A toothed belt must not climb off the upper end of its small pulley, but it has to go on from that end during assembly. Please design the loose piece that guards this end afterwards. It also holds the distance to the bearing above.

The datum is the pulley's upper face. The pulley is 24 mm wide and 54.6 mm across its teeth; the belt is 21 mm wide, and its back runs at 58.4 mm diameter. The inner ring of a 6002 bearing begins 9 mm above the datum; its land is about 20.4 mm across, and the outer ring beside it stands still. The shaft is 14.98 mm in diameter. A screw in its end clamps the whole stack with up to 7 kN.

The stack turns at 2,830 rpm. Quantity: 30 a year.

Two jobs meet in one turned piece: a thin disc for the belt and a boss for the clamp force.

The disc is 62 mm across, so it stands 1.8 mm above the belt's back all round. Its 2 mm thickness is enough, since the belt only brushes it.

The boss takes the total height to 9 mm. Its diameter is 20 mm, just inside the land of the bearing's inner ring, so it can't rub on the standing outer ring. With a bore of 15.1 mm its area is 135 mm², and 7 kN presses it with 52 MPa. 6061-T6 carries that easily and is light to spin.

The bore slides over the shaft. There is no keyway: the clamped faces carry the disc round, as it passes no torque.

CAD program (FreeCAD, mm):

```python
"""Belt flange."""

import FreeCAD as App
import Part
from FreeCAD import Vector

SLIP = 0.1  # the bore's excess over the shaft's nominal diameter
PULLEY_FACE = 24
PULLEY_FLANGE = 2
FLANGE_D = 62
STAGE_Z = (520, 552)  # where the teeth begin
UPPER_DECK_Z = 585
SHAFT_D = 15
SHAFT_SHOULDER = 19


def turn(outer, inner):
    """Revolves about z: outer and inner are (diameter, z) with z rising."""
    points = [Vector(d / 2, 0, z) for d, z in [*outer, *inner[::-1]]]
    face = Part.Face(Part.makePolygon([*points, points[0]]))
    return face.revolve(Vector(0, 0, 0), Vector(0, 0, 1), 360)


FLANGE_H = UPPER_DECK_Z - STAGE_Z[1] - PULLEY_FACE
FLANGE_PROFILE = [(FLANGE_D, 0), (FLANGE_D, PULLEY_FLANGE), (SHAFT_SHOULDER + 1, PULLEY_FLANGE), (SHAFT_SHOULDER + 1, FLANGE_H)]

flange = turn(FLANGE_PROFILE, [(SHAFT_D + SLIP, 0), (SHAFT_D + SLIP, FLANGE_H)])

result = flange
Part.show(result)
```
